- Job: a sprung swinging arm that holds a drive wheel's gearbox on a mobile robot. The same piece must serve left and right.
- Datum: wheel axle; x toward the pivot, z up.
- Gearbox: face 90 square with its corners rounded 10, pilot 80, four M6 threads on a 100 circle. Its shaft ends 52 in front of that face. The wheel's web starts 22 in front of it, and the tyre's middle lies at 49.
- Pivot: 20 pin at x 250, in two flanged bushes, 23 outside, 15 long under a 1.5 flange. The cheeks beside the arm stand 43.5 apart.
- Spring: 42 across, pressing down at x 135 on a seat at z 30. An M10 screw with 16 of thread guides it.
- Loads: spring 1.17 kN, tyre 690 N, brake torque 64 N m.
- 400 a year, used indoors on dusty floors.

Forty thick fits the cheeks: with two bush flanges it makes 43, which leaves 0.5 of play. Behind a solid 40 plate the gearbox would have only 12 of its shaft left for the wheel, so it sinks into a pocket 92 square and 25 deep. The floor that remains is 15 thick. The M6 heads on it end 21 in front of the gearbox's face, 1 short of the wheel's web.

Strength isn't the issue. The tyre's 690 N at 135 gives 93 N m at the spring, and the brake's 64 can come on top, 157 in all. There the arm is 60 high and 30 wide beside the thread, which makes 9 MPa.

I mill it from 6061-T6 tooling plate, with the gearbox's register and the pivot's bore in one set-up, so that axle and pivot stay parallel. The outline is symmetric and both edges carry the spring's M10 thread, so the arm turns over for the other side.

CAD program (FreeCAD, mm):

```python
"""Rocker. The axle lies at the origin, the pivot on +x; the gearbox sinks into the pocket. Symmetric, so that it serves both sides.
Drawn lying flat: the brief's z is y here, and z runs through the thickness, from the wheel's side."""

import math
import FreeCAD as App
import Part
from FreeCAD import Vector

ROCKER_T = 40
ROCKER_POCKET = 25
ROCKER_ARM = 30
PIVOT_Y = 250
BUSH_D = 23
SPRING_Y = 135
GEARBOX_SIDE = 90
GEARBOX_PILOT = 80
GEARBOX_CIRCLE = 100
PITCH = {3: 0.5, 4: 0.7, 5: 0.8, 6: 1, 8: 1.25, 10: 1.5, 12: 1.75}
CLEAR = {3: 3.4, 4: 4.5, 5: 5.5, 6: 6.6, 8: 9, 10: 11, 12: 13.5}
CORE = {3: 2.5, 4: 3.3, 5: 4.2, 6: 5, 8: 6.8, 10: 8.5, 12: 10.2}
SIDES = (1, -1)


def outline(corners):
    """A face through rounded corners (x, y, radius)."""
    stops = []
    for before, here, after in zip(corners[-1:] + corners[:-1], corners, corners[1:] + corners[:1]):
        at = Vector(here[0], here[1], 0)
        a = (Vector(before[0], before[1], 0) - at).normalize()
        b = (Vector(after[0], after[1], 0) - at).normalize()
        half = math.acos(a.dot(b)) / 2
        leg = here[2] / math.tan(half)
        middle = (a + b).normalize() * (here[2] / math.sin(half) - here[2])
        stops.append([at + a * leg, at + middle, at + b * leg])
    edges = []
    for here, after in zip(stops, stops[1:] + stops[:1]):
        edges.append(Part.Arc(*here).toShape())
        if (after[0] - here[-1]).Length > 1e-6:
            edges.append(Part.LineSegment(here[-1], after[0]).toShape())
    return Part.Face(Part.Wire(edges))


def rect(x0, x1, y0, y1, r):
    return [(x0, y0, r), (x1, y0, r), (x1, y1, r), (x0, y1, r)]


def circle(d, count, at=(0, 0), start=0):
    return [(at[0] + d / 2 * math.cos(a), at[1] + d / 2 * math.sin(a)) for a in (math.radians(start + 360 * k / count) for k in range(count))]


def block(x0, x1, y0, y1, z0, z1, r):
    face = outline(rect(x0, x1, y0, y1, r))
    face.translate(Vector(0, 0, z0))
    return face.extrude(Vector(0, 0, z1 - z0))


def tapped(way, point, m, depth):
    """Blind thread: the tap drill goes three pitches deeper and ends in its point."""
    r, floor = CORE[m] / 2, depth + 3 * PITCH[m]
    drill = Part.makeCylinder(r, floor, point, -way)
    tip = Part.makeCone(r, 0, 0.6 * r, point - way * floor, -way)
    thread = Part.makeCylinder(m / 2, depth, point, -way)
    return drill.multiFuse([tip, thread]).removeSplitter()


def pierce(points, d):
    """Round holes through the thickness."""
    return [Part.makeCylinder(d / 2, ROCKER_T, Vector(x, y, 0)) for x, y in points]


GEARBOX_SCREWS = circle(GEARBOX_CIRCLE, 4, start=45)
ROCKER_HEAD, POCKET_HALF, POCKET_R = GEARBOX_SIDE / 2 + 9, GEARBOX_SIDE / 2 + 1, 9
ROCKER_FIXTURE = [(100, 0), (210, 0)]  # tooling holes


def rocker_outline():
    half = [(-ROCKER_HEAD, -ROCKER_HEAD, 16), (ROCKER_HEAD + 4, -ROCKER_HEAD, 16), (ROCKER_HEAD + 40, -ROCKER_ARM, 30), (PIVOT_Y + ROCKER_ARM, -ROCKER_ARM, ROCKER_ARM)]
    return outline(half + [(x, -y, r) for x, y, r in half[::-1]])


rocker = rocker_outline().extrude(Vector(0, 0, ROCKER_T))
holes = pierce([(0, 0)], GEARBOX_PILOT)
holes += pierce([(PIVOT_Y, 0)], BUSH_D)
holes += pierce(GEARBOX_SCREWS + ROCKER_FIXTURE, CLEAR[6])
rocker = rocker.cut(holes)
rocker = rocker.cut(block(-POCKET_HALF, POCKET_HALF, -POCKET_HALF, POCKET_HALF, ROCKER_T - ROCKER_POCKET, ROCKER_T, POCKET_R))
for s in SIDES:
    rocker = rocker.cut(tapped(Vector(0, s, 0), Vector(SPRING_Y, s * ROCKER_ARM, ROCKER_T / 2), 10, 19))

result = rocker.removeSplitter()
Part.show(result)
```
